- Needed: 200,000 a year, for a power module with an insulating ceramic between its circuit and an earthed baseplate.
- The part joins the ceramic's underside to the baseplate and passes 265 W of heat. The worst spot is 34 W over 12 x 10.5 mm.
- Datum: the ceramic's centre. The ceramic is alumina, 70 x 32 x 0.38 mm.
- Its upper face carries circuit copper 0.3 mm thick, reaching x = ±34 and y = ±15 mm, with narrow gaps between the pieces.
- The baseplate is nickel-plated copper, 106.5 x 40 mm, on the same centre.
- 2.5 kV AC is applied for one minute between circuit and baseplate. Silicone gel surrounds the ceramic's edge.
- The ceramic must stay nearly flat after processing, and the joint must survive heating and cooling.
- The works has presses, furnaces and vacuum soldering, but no etching line.

Solder does not wet bare alumina, so the ceramic needs a metal face below. Copper foil gives it one: it is bonded directly to the alumina at 1070 °C, then soldered to the baseplate. With no etching line, it is blanked to its final outline first.

The thickness is 0.3 mm, the same as the circuit copper. Copper shrinks more than alumina on cooling, so copper on one face only would bend the ceramic. Equal layers pull against each other.

The outline is 68 x 30 mm, matching the field of copper above. That leaves 1 mm of bare ceramic all round, so the path from circuit to foil round the edge is 1 + 0.38 + 1 = 2.4 mm, under gel.

Corners have a 2 mm radius. They lie farthest from the centre, where the solder is sheared most, and a sharp corner would start a crack there. Heat hardly notices the foil: 34 x 0.0003 / (390 x 0.000126) = 0.2 K.

CAD program (build123d, mm):

```python
"""Back foil. The origin is the middle of the baseplate's underside, 3.89 below the ceramic's centre; Z points up to the circuit."""

from math import atan2, cos, degrees, radians, tan
from build123d import *

PLATE_T = 3
SOLDER_T, FOIL_T, CERAMIC_T = 0.4, 0.3, 0.38
CHIP_T = 0.25  # every chip, with the solder under it
FOIL_Z = PLATE_T + SOLDER_T
CERAMIC_Z = FOIL_Z + FOIL_T
TRACK_Z = CERAMIC_Z + CERAMIC_T
CHIP_Z = TRACK_Z + FOIL_T
LEDGE_Z = 5.5
DECK_Z = 13
TIP_Z = 20.5
PLAY = 0.2
PLATE_L, PLATE_W, PLATE_R = 106.5, 40, 2  # corner radius
BOW_R, BOW_ANGLE = 2500, 0.8  # an arc as long as the substrate, and the slope of the straight ends
HOUSING_Z = 0.45  # how far those ends lift the housing
SCREW_PITCH = 93
SINK_D, SINK_ANGLE = 8.4, 82
TAIL_D = 7.2
GRID = 3.81
ROW_SEATS = 19
ROW_Y, END_X = 5.5 * GRID, 39.8
PIN_T, TIP_W, POINT_W, POINT_L = 0.8, 1.15, 0.8, 1.2
SHOULDER_W, SHOULDER_Z, SHOULDER_CHAMFER = 2.1, 15.7, 0.2
STOP_W, STOP_Z = 2.9, 12  # the lid lies on this widening
BLADE_W, BARB_L = 2.5, 1
BARBS = (2.75, 9.1), (2.85, 10.6)  # width and height: the lower bites 0.05 a side, the upper 0.05 more
NECK_W, NECK_H, BEND_R = 1.7, 2.2, 0.65
FOOT_W, FOOT_FROM, FOOT_TO = 3, 1.7, 4.3
IGBT, GATE_PAD, MOAT, GATE_OFF, EMITTER_OFF = (6, 6), 1.2, 0.1, 1.7, 0.8  # the emitter bonds keep off the guard rings at the rim
FAST_DIODE, BRAKE_DIODE, RECTIFIER = (3.4, 6), (3.2, 3.2), (5, 5)
THERMISTOR = (2, 1.25, 0.8)
CERAMIC_L, CERAMIC_W, MARGIN, GAP, TRACK_R = 70, 32, 1, 0.8, 0.3
JOINT_R = 2  # round corners spare the solder under the back foil
CU_X, CU_Y = CERAMIC_L / 2 - MARGIN, CERAMIC_W / 2 - MARGIN
LEG_X, LEG_PITCH = 4.4, 12
LEGS = [(LEG_X + i * LEG_PITCH, hand) for i, hand in enumerate((1, 1, -1))]  # the gates of leg W face the end pins
IGBT_OFF, DIODE_OFF, UPPER_Y, LOWER_Y = 2.1, 3.4, -5.5, 5
PHASE_PAD, PHASE_Y = (LEG_PITCH - GAP, 9), 4
OUTPUT_PAD, OUTPUT_Y = (LEG_PITCH - GAP, 3.4), -13.3
MAINS_X, MAINS_Y, MAINS_PITCH = -26.5, -11.8, 9.4
MAINS_PAD, MAINS_XS = (MAINS_PITCH - GAP, 6.4), [MAINS_X + i * MAINS_PITCH for i in range(3)]
PLUS_OFF, PLUS_Y, MINUS_OFF = -2.9, -0.8, 1.4
BRAKE_PAD, BRAKE_PAD_X = (15.4, 7.2), -18.1
BRAKE_X, BRAKE_Y, BRAKE_DIODE_AT = -14, 11.4, (-28.7, 9.5)
SENSOR_PAD, SENSOR_X, SENSOR_Y = (3, 2), 7.5 * GRID, 14
ARM_X, ARM_Y = -31.6, 12
MAINS_END, MAINS_HIGH = MAINS_X + MAINS_PAD[0] / 2, MAINS_Y + MAINS_PAD[1] / 2
N_END, N_LOW, N_HIGH, P_END, P_HIGH = -4.4, -7.8, -4.8, -6.8, 2.4
FEED_X, LINK_X, LINK_Y = -26.6, -2, 7
BAND_X, BAND_LOW, BAND_HIGH = -2.6, -10.8, -1.3
RETURN_X, RETURN_LOW, RETURN_HIGH = 24.3, 9.3, 12.2
TRACKS = {  # lugs of the mains and DC plus tracks reach round the arms to the corner pins
    "Mains track": [(-CU_X, -CU_Y), (MAINS_END, -CU_Y), (MAINS_END, MAINS_HIGH), (ARM_X + GAP, MAINS_HIGH),
                    (ARM_X + GAP, -ARM_Y - GAP), (-CU_X, -ARM_Y - GAP)],
    "Rectifier minus track": [(-CU_X, -ARM_Y), (ARM_X, -ARM_Y), (ARM_X, N_LOW), (N_END, N_LOW), (N_END, N_HIGH), (-CU_X, N_HIGH)],
    "Rectifier plus track": [(-CU_X, N_HIGH + GAP), (P_END, N_HIGH + GAP), (P_END, P_HIGH), (ARM_X, P_HIGH),
                             (ARM_X, ARM_Y), (-CU_X, ARM_Y)],
    "DC plus track": [(ARM_X + GAP, P_HIGH + GAP), (P_END + GAP, P_HIGH + GAP), (P_END + GAP, N_HIGH + GAP),
                      (BAND_X, N_HIGH + GAP), (BAND_X, BAND_LOW), (CU_X, BAND_LOW), (CU_X, BAND_HIGH), (LINK_X, BAND_HIGH),
                      (LINK_X, LINK_Y), (FEED_X, LINK_Y), (FEED_X, CU_Y), (-CU_X, CU_Y), (-CU_X, ARM_Y + GAP),
                      (ARM_X + GAP, ARM_Y + GAP)],
    "DC minus track": [(BRAKE_PAD_X + BRAKE_PAD[0] / 2 + GAP, LINK_Y + GAP), (LINK_X, LINK_Y + GAP), (LINK_X, RETURN_LOW),
                       (CU_X, RETURN_LOW), (CU_X, RETURN_HIGH), (RETURN_X, RETURN_HIGH), (RETURN_X, CU_Y),
                       (BRAKE_PAD_X + BRAKE_PAD[0] / 2 + GAP, CU_Y)],
}
GATE_D, CHIP_D, HEAVY_D, WIRE_GAP, BOND_SQUASH = 0.3, 0.4, 0.5, 0.3, 0.03
CUT_END, HEEL, HEEL_R = 1, 1.3, 1.5  # in wire diameters: behind a bond's middle, before it, and the heel's radius
CROWN = 0.2  # radius of a loop's peak, as a part of its span
BOND_X, BOND_Y, ARM_BOND_Y, LUG_BOND_Y, W_BOND = CU_X - 1.4, CU_Y - 1.2, ARM_Y - 1.4, CU_Y - 1, (32.9, -13)
FOOT_RISE = HOUSING_Z + LEDGE_Z + PIN_T - CHIP_Z
STITCH_SPAN = 7
LOOPS = {  # the wire; then each loop's span, its rise from bond to bond, and the place and height of its peak
    "Chip wire": (CHIP_D, [(5.5, -CHIP_T, 3, 1.6)]),
    "Long chip wire": (HEAVY_D, [(9, -CHIP_T, 5, 2.4)]),
    "Stitch wire": (CHIP_D, [(STITCH_SPAN, CHIP_T, 3, 2), (6, -CHIP_T, 3.3, 1.7)]),
    "Pin wire": (HEAVY_D, [(4.2, FOOT_RISE, 2.2, 3.4)]),
    "Long pin wire": (HEAVY_D, [(6.8, FOOT_RISE, 3.8, 3.4)]),
    # Gate wires climb at nearly 60 degrees, so that they leave the chip well inside the gate pad
    "Gate wire": (GATE_D, [(5.3, FOOT_RISE - CHIP_T, 2.5, 3.4)]),
    "Upper gate wire": (GATE_D, [(12.6, FOOT_RISE - CHIP_T, 2.4, 3.2)]),
    "Long gate wire": (GATE_D, [(13.6, FOOT_RISE - CHIP_T, 2.4, 3.2)]),
}


def level(z):
    return Plane.XY.offset(z)


def down_from(z):
    return -level(z)


def seat(side, step):
    """A pin's place on the grid, its foot pointing inward."""
    x, y = (step - ROW_SEATS // 2) * GRID, step * GRID
    at, turn = {"near": ((x, -ROW_Y), 0), "far": ((x, ROW_Y), 180), "left": ((-END_X, y), -90), "right": ((END_X, y), 90)}[side]
    return Pos(*at) * Rot(Z=turn)


PINOUT = {  # what each pin is for
    "near": {"L1": 0, "L2": 3, "L3": 6, "GU+": 9, "U": 10, "GV+": 13, "V": 14},
    "right": {"W": -3, "GW+": -2, "GW-": 2, "E": 3},
    "far": {"T2": 17, "T1": 16, "GV-": 11, "GU-": 10, "DC-": 9, "GB": 6, "B": 3, "DC+": 0},
    "left": {"P1": 3, "P2": 2, "N1": -2, "N2": -3},
}
PINS = {name: seat(side, step) for side, row in PINOUT.items() for name, step in row.items()}
SCREWS = [Rot(Z=turn) * Pos(SCREW_PITCH / 2, 0) for turn in (0, 180)]
HOUSING = Pos(Z=HOUSING_Z)
MAINS = ["Mains track-1", "Mains pad-1", "Mains pad-2"]


def blade_edge():
    """Half width and height of the pin's upright, from neck to point."""
    edge = [(NECK_W, LEDGE_Z + NECK_H), (BLADE_W, LEDGE_Z + NECK_H)]
    for width, z in BARBS:
        edge += [(BLADE_W, z - BARB_L), (width, z - BARB_L / 2), (width, z), (BLADE_W, z)]
    edge += [(BLADE_W, STOP_Z), (STOP_W, STOP_Z), (STOP_W, DECK_Z), (SHOULDER_W, DECK_Z),
             (SHOULDER_W, SHOULDER_Z - SHOULDER_CHAMFER), (SHOULDER_W - 2 * SHOULDER_CHAMFER, SHOULDER_Z),
             (TIP_W, SHOULDER_Z), (TIP_W, TIP_Z - POINT_L), (POINT_W, TIP_Z)]
    return [(w / 2, z - LEDGE_Z) for w, z in edge]


def make_pin():
    with BuildPart() as pin:
        with BuildSketch(Plane.XZ):
            Polygon(*blade_edge(), *[(-x, z) for x, z in reversed(blade_edge())], align=None)
        extrude(amount=PIN_T / 2, both=True)
        with BuildLine(Plane.YZ):
            FilletPolyline((0, NECK_H), (0, PIN_T / 2), (FOOT_FROM, PIN_T / 2), radius=BEND_R + PIN_T / 2)
        with BuildSketch(level(NECK_H)):
            Rectangle(NECK_W, PIN_T)
        sweep()
        with Locations((0, FOOT_FROM)):
            Box(FOOT_W, FOOT_TO - FOOT_FROM, PIN_T, align=(Align.CENTER, Align.MIN, Align.MIN))
    return pin.part


def make_baseplate():
    slope = radians(BOW_ANGLE)
    apex = PLATE_T + BOW_R - BOW_R / cos(slope)  # where the top faces of the straight ends would meet
    with BuildPart() as plate:
        with BuildSketch(Plane.XZ):
            with BuildLine():
                ends = []
                for depth in 0, PLATE_T:
                    corners = [(x, apex - depth / cos(slope) + abs(x) * tan(slope)) for x in (-PLATE_L, 0, PLATE_L)]
                    FilletPolyline(*corners, radius=BOW_R + depth)
                    ends.append(corners[::2])
                for end in zip(*ends):
                    Line(*end)
            make_face()
        extrude(amount=PLATE_W, both=True)
        with BuildSketch(level(-PLATE_T)):
            RectangleRounded(PLATE_L, PLATE_W, PLATE_R)
        extrude(amount=3 * PLATE_T, mode=Mode.INTERSECT)
        with Locations(down_from(apex - PLATE_T + SCREW_PITCH / 2 * tan(slope) - PLAY)), Locations(*SCREWS):
            CounterSinkHole((TAIL_D + PLAY) / 2, sink_radius(-PLAY), counter_sink_angle=SINK_ANGLE)
    return plate.part


def sink_radius(z):
    """The countersink's radius so far above the baseplate's underside."""
    return SINK_D / 2 - z * tan(radians(SINK_ANGLE / 2))


def make_pad(length, width, thickness=FOIL_T, radius=TRACK_R):
    with BuildPart() as pad:
        with BuildSketch():
            RectangleRounded(length, width, radius)
        extrude(amount=thickness)
    return pad.part


def make_solder():  # as melted between the bowed baseplate and the back foil
    plate = make_baseplate()
    with BuildPart() as solder:
        with BuildSketch(down_from(FOIL_Z)):
            RectangleRounded(2 * CU_X, 2 * CU_Y, JOINT_R)
        extrude(amount=2 * SOLDER_T)
        add(plate, mode=Mode.SUBTRACT)
    return solder.part


def make_track(name):  # pads and tracks are blanked and set out by a stencil, not etched after bonding
    with BuildPart() as track:
        with BuildSketch() as shape:
            Polygon(*TRACKS[name], align=None)
            fillet(shape.vertices(), TRACK_R)
        extrude(amount=FOIL_T)
    return track.part


def make_ceramic():
    return make_pad(CERAMIC_L, CERAMIC_W, CERAMIC_T)


def make_chip(length, width, thickness=CHIP_T, gate=False):
    with BuildPart() as chip:
        with BuildSketch():
            Rectangle(length, width)
        extrude(amount=thickness)
        if gate:  # a moat parts the gate pad from the emitter metal
            with BuildSketch(level(thickness)), Locations((-GATE_OFF, 0)):
                Rectangle(GATE_PAD + 2 * MOAT, GATE_PAD + 2 * MOAT)
                Rectangle(GATE_PAD, GATE_PAD, mode=Mode.SUBTRACT)
            extrude(amount=-thickness / 5, mode=Mode.SUBTRACT)
    return chip.part


def make_wire(name):
    """A wire as the wedge bonder lays it from the spool: bond, loop, bond, cut."""
    diameter, loops = LOOPS[name]
    x, z, heel, end = 0, diameter / 2, HEEL * diameter, CUT_END * diameter
    corners, radii = [(-end, z)], []
    for span, rise, peak_at, peak in loops:
        corners += [(x + heel, z), (x + peak_at, z + peak), (x + span - heel, z + rise)]
        radii += [HEEL_R * diameter, CROWN * span, HEEL_R * diameter]
        x, z = x + span, z + rise
    with BuildPart() as wire:
        with BuildLine(Plane.XZ):
            FilletPolyline(*corners, (x + end, z), radius=radii)
        with BuildSketch(Plane.YZ.offset(-end)), Locations((0, diameter / 2)):
            Circle(diameter / 2)
        sweep()
    return wire.part


def wiring():
    """For each kind of wire: the place of every copy, and the copies that it is bonded to."""
    wires = {name: [] for name in LOOPS}

    def bond(kind, ends, start, heading, count, z=CHIP_Z + CHIP_T):
        """Parallel wires, from a first bond at start."""
        pitch = LOOPS[kind][0] + WIRE_GAP
        for i in range(count):
            wires[kind].append((Pos(*start, z - BOND_SQUASH) * Rot(Z=heading) * Pos(0, (i - (count - 1) / 2) * pitch), ends))

    def to_pin(pin, copy, count=3, kind="Pin wire", start=None, z=CHIP_Z):
        """Wires to a pin's foot, from start or else from the nearest edge of the substrate."""
        foot = (PINS[pin] * Pos(0, (FOOT_FROM + FOOT_TO) / 2)).position
        x, y = start or (max(-BOND_X, min(foot.X, BOND_X)), max(-BOND_Y, min(foot.Y, BOND_Y)))
        ends = [copy, f"Pin-{list(PINS).index(pin) + 1}"]
        bond(kind, ends, (x, y), degrees(atan2(foot.Y - y, foot.X - x)), count, z)

    for n, (x, pad) in enumerate(zip(MAINS_XS, MAINS), 1):  # rectifier
        bond("Long chip wire", [f"Rectifier diode-{n}", pad], (x + PLUS_OFF, PLUS_Y), -90, 3)
        bond("Chip wire", [f"Rectifier diode-{n + 3}", "Rectifier minus track-1"], (x + MINUS_OFF, MAINS_Y), 90, 4)
    to_pin("L1", MAINS[0], start=(-BOND_X, -LUG_BOND_Y))
    to_pin("L2", MAINS[1], kind="Long pin wire", start=(MAINS_XS[1] + PLUS_OFF, MAINS_Y))
    to_pin("L3", MAINS[2], start=(MAINS_XS[2] + PLUS_OFF, -BOND_Y))
    for n, y in (1, ARM_BOND_Y), (2, 2 * GRID):
        to_pin(f"P{n}", "Rectifier plus track-1", start=(-BOND_X, y))
        to_pin(f"N{3 - n}", "Rectifier minus track-1", start=(-BOND_X, -y))
        to_pin(f"T{n}", f"Sensor pad-{n}", 1)
    for n, (phase, (x, hand)) in enumerate(zip("UVW", LEGS), 1):  # inverter
        for chip, off, count in ("IGBT", EMITTER_OFF - IGBT_OFF, 4), ("Fast diode", DIODE_OFF, 3):
            ends = [f"Output pad-{n}", f"{chip}-{n}", f"Phase pad-{n}"]
            bond("Stitch wire", ends, (x + hand * off, UPPER_Y - STITCH_SPAN), 90, count, z=CHIP_Z)
            bond("Chip wire", [f"{chip}-{n + 3}", "DC minus track-1"], (x + hand * off, LOWER_Y), 90, count)
        for sign, k, y, to_row in ("+", n, UPPER_Y, "Upper gate wire"), ("-", n + 3, LOWER_Y, "Long gate wire"):
            kind = to_row if hand > 0 else "Gate wire"
            to_pin(f"G{phase}{sign}", f"IGBT-{k}", 1, kind, (x - hand * (IGBT_OFF + GATE_OFF), y), CHIP_Z + CHIP_T)
        to_pin(phase, f"Output pad-{n}", start=None if hand > 0 else W_BOND)
    to_pin("DC+", "DC plus track-1", start=(-BOND_X, LUG_BOND_Y))
    to_pin("DC-", "DC minus track-1")
    to_pin("E", "DC minus track-1", 1)
    bond("Chip wire", ["IGBT-7", "DC minus track-1"], (BRAKE_X, BRAKE_Y - EMITTER_OFF), 0, 4)  # brake chopper
    bond("Chip wire", ["Brake diode-1", "Brake pad-1"], BRAKE_DIODE_AT, 0, 2)
    to_pin("GB", "IGBT-7", 1, "Gate wire", (BRAKE_X, BRAKE_Y + GATE_OFF), CHIP_Z + CHIP_T)
    to_pin("B", "Brake pad-1")
    return wires


WIRES = wiring()


def pattern():
    """The copper on the ceramic: each piece and its places."""
    return {
        **{name: (make_track(name), [Pos(Z=TRACK_Z)]) for name in TRACKS},
        "Mains pad": (make_pad(*MAINS_PAD), [Pos(x, MAINS_Y, TRACK_Z) for x in MAINS_XS[1:]]),
        "Phase pad": (make_pad(*PHASE_PAD), [Pos(x, PHASE_Y, TRACK_Z) for x, _ in LEGS]),
        "Output pad": (make_pad(*OUTPUT_PAD), [Pos(x, OUTPUT_Y, TRACK_Z) for x, _ in LEGS]),
        "Brake pad": (make_pad(*BRAKE_PAD), [Pos(BRAKE_PAD_X, BRAKE_Y, TRACK_Z)]),
        "Sensor pad": (make_pad(*SENSOR_PAD), [Pos(SENSOR_X + side * GRID / 2, SENSOR_Y, TRACK_Z) for side in (-1, 1)]),
    }


def circuit():
    """Every copy that the gel covers, in its place, by the name of its piece."""
    rows = (UPPER_Y, LOWER_Y)
    igbts = [Pos(x - hand * IGBT_OFF, y, CHIP_Z) * Rot(Z=90 - 90 * hand) for y in rows for x, hand in LEGS]
    bridge = [Pos(x + off, y, CHIP_Z) for off, y in ((PLUS_OFF, PLUS_Y), (MINUS_OFF, MAINS_Y)) for x in MAINS_XS]
    pieces = {
        "Solder preform": (make_solder(), [Pos()]),
        "Back foil": (make_pad(2 * CU_X, 2 * CU_Y, radius=JOINT_R), [Pos(Z=FOIL_Z)]),
        "Ceramic": (make_ceramic(), [Pos(Z=CERAMIC_Z)]),
        **pattern(),
        "IGBT": (make_chip(*IGBT, gate=True), igbts + [Pos(BRAKE_X, BRAKE_Y, CHIP_Z) * Rot(Z=-90)]),
        "Fast diode": (make_chip(*FAST_DIODE), [Pos(x + hand * DIODE_OFF, y, CHIP_Z) for y in rows for x, hand in LEGS]),
        "Brake diode": (make_chip(*BRAKE_DIODE), [Pos(*BRAKE_DIODE_AT, CHIP_Z)]),
        "Rectifier diode": (make_chip(*RECTIFIER), bridge),
        "Thermistor": (make_chip(*THERMISTOR), [Pos(SENSOR_X, SENSOR_Y, CHIP_Z)]),
        "Pin": (make_pin(), [HOUSING * Pos(Z=LEDGE_Z) * place for place in PINS.values()]),
        **{name: (make_wire(name), [place for place, _ in WIRES[name]]) for name in LOOPS},
    }
    return {name: [place * piece for place in places] for name, (piece, places) in pieces.items()}


inside = circuit()

result = [*inside['Back foil']][0]
```
